Eight coils are wound directly on a toothed steel stack. This part insulates them from the steel; one goes in from each end.

Datum: motor axis and the stack's end face.
- Stack 32 mm long, within 0.25 mm. Eight poles 3.4 mm wide, every 45°. The slots run from the pole shoes' backs, 14.15 mm out, to an octagon 37.2 mm across flats, with 1.7 mm mouths and corners rounded 0.25 mm.
- Coils: 34 turns of 0.46 mm wire, lying 15.15 to 17.47 mm from the axis and building up 3.25 mm. They must not slip toward the rotor or the cap.
- End cap: octagonal pocket 38.8 mm across flats at the stack, walls leaning in 3°, 6.2 mm deep; a central boss grows to 27.4 mm across.
- A small circuit board, 1 mm thick, rests 4.8 mm above the stack, located at x = ±5.3, y = 18.25.
- Insulation class B, 130 °C.
- 40,000 a year.

Winding heat and wire tension call for a stiff, hot-running plastic, so this is moulded in PA6-GF30.

Eight liners reach 15.8 mm into the slots. Two formers cover 31.6 of the 32 mm and never meet, whatever the stack's tolerance. The liner walls are 0.95 mm thick, enough for the melt to run their length, and both faces lean 0.5° so the wall stays even. A gap toward each slot mouth lets the winding needle through. The liners' outer corners are rounded 0.3 mm to clear the slots' own rounds: sharp corners would cut up to 0.05 mm into these where pole meets yoke, over the first 4 mm.

A 0.9 mm flange covers the pole ends. The coil rises to 4.15 mm above the stack, so eight tabs 4.2 mm high hold it off the rotor, and an octagonal rim 4.8 mm high holds it off the cap. The rim's top is also the board's seat, with two 0.9 mm pegs to locate it. The same shape serves both ends, so one mould is enough; the pegs stay unused at the front.

The model, in CadQuery:

```python
"""Coil former. z = 0 lies on the stack; eight liners reach into its slots."""

import math
import cadquery as cq

BORE_D = 26
POLES, POLE_WIDTH, NECK_AT, YOKE_AT = 8, 3.4, 14.6, 18.6  # neck and yoke from the axis
SHOE_TIP = 1.15
POLE_TEETH, POLE_TOOTH_PITCH, POLE_TOOTH_ANGLE = 6, 6.9, 2.9  # degrees
SHOE_ANGLE = ((POLE_TEETH - 1) * POLE_TOOTH_PITCH + POLE_TOOTH_ANGLE) / 2
LINER, LINER_PLAY, LINER_LENGTH, FORMER_DRAFT, NEEDLE_GAP = 0.95, 0.04, 15.8, 0.5, 2
LINER_ROUND = 0.3  # clears the slots' own rounds of 0.25
FLANGE_THICK, FLANGE_BORE_D = 0.9, 27.4
RIM_AT, RIM_THICK, RIM_HEIGHT = 18.75, 1, 4.8
TAB_AT, TAB_THICK, TAB_WIDTH, TAB_HEIGHT = 14.4, 1, 6.2, 4.2
PEG_D, PEG_HEIGHT, PEG_X, PEG_Y = 0.9, 1.1, 5.3, RIM_AT - RIM_THICK / 2
COIL_FROM = 15.15


def pair(x, *rest):
    """A place and its mirror image."""
    return [(-x, *rest), (x, *rest)]


def polar(radius, angle):
    return (radius * math.cos(math.radians(angle)), radius * math.sin(math.radians(angle)))


def turned(point, angle):
    x, y = polar(1, angle)
    return (point[0] * x - point[1] * y, point[0] * y + point[1] * x)


def rise(length, angle):
    return length * math.tan(math.radians(angle))


def octagon_corners(apothem):
    return [turned((apothem, rise(apothem, 22.5)), 45 * k) for k in range(POLES)]


def slot_corners():
    """The winding slot after the first pole, from the backs of the shoes outward."""
    side = [polar(BORE_D / 2 + SHOE_TIP, SHOE_ANGLE), (NECK_AT, POLE_WIDTH / 2), (YOKE_AT, POLE_WIDTH / 2)]
    return side + octagon_corners(YOKE_AT)[:1] + [turned((x, -y), 360 / POLES) for x, y in reversed(side)]


def into_slot(plan):
    """Both faces of a liner lean inward, so its wall is even."""
    end = plan.offset2D(-rise(LINER_LENGTH, FORMER_DRAFT), "intersection")[0]
    end = end.moved(cq.Location((0, 0, -LINER_LENGTH)))
    return cq.Workplane(obj=cq.Solid.makeLoft([plan, end]))


# A liner's outside, and the window in it with the gap for the winding needle
slot = cq.Workplane().polyline(slot_corners()).close().offset2D(-LINER_PLAY, "intersection").val()
outside = slot.fillet2D(
    LINER_ROUND, [v for v in slot.Vertices() if math.hypot(v.X, v.Y) > NECK_AT]
)
needle_gap = (
    cq.Workplane()
    .rect(COIL_FROM + NEEDLE_GAP / 2, NEEDLE_GAP, centered=(False, True))
    .extrude(FLANGE_THICK)
    .rotate((0, 0, 0), (0, 0, 1), 180 / POLES)
)
window = (
    cq.Workplane()
    .add(slot.offset2D(-LINER, "intersection")[0])
    .toPending()
    .extrude(FLANGE_THICK)
    .union(needle_gap)
)
liner = into_slot(outside).cut(into_slot(window.faces("<Z").wires().val()))

# Flange and rim
recess = (
    cq.Workplane(origin=(0, 0, RIM_HEIGHT))
    .polyline(octagon_corners(RIM_AT - RIM_THICK + rise(RIM_HEIGHT, FORMER_DRAFT)))
    .close()
    .extrude(FLANGE_THICK - RIM_HEIGHT, taper=FORMER_DRAFT)
)
former = (
    cq.Workplane()
    .polyline(octagon_corners(RIM_AT))
    .close()
    .extrude(RIM_HEIGHT, taper=FORMER_DRAFT)
    .cut(recess)
    .cut(cq.Workplane().circle(FLANGE_BORE_D / 2).extrude(FLANGE_THICK))
)
for k in range(POLES):
    former = former.cut(window.rotate((0, 0, 0), (0, 0, 1), k * 360 / POLES))
for k in range(POLES):
    former = former.union(liner.rotate((0, 0, 0), (0, 0, 1), k * 360 / POLES))

tabs = (
    cq.Workplane(origin=(0, 0, FLANGE_THICK))
    .polarArray(TAB_AT, 0, 360, POLES)
    .rect(TAB_THICK, TAB_WIDTH)
    .extrude(TAB_HEIGHT - FLANGE_THICK, taper=FORMER_DRAFT)
)
pegs = (
    cq.Workplane(origin=(0, 0, RIM_HEIGHT))
    .pushPoints(pair(PEG_X, PEG_Y))
    .circle(PEG_D / 2)
    .extrude(PEG_HEIGHT)
)

result = former.union(tabs).union(pegs)
```
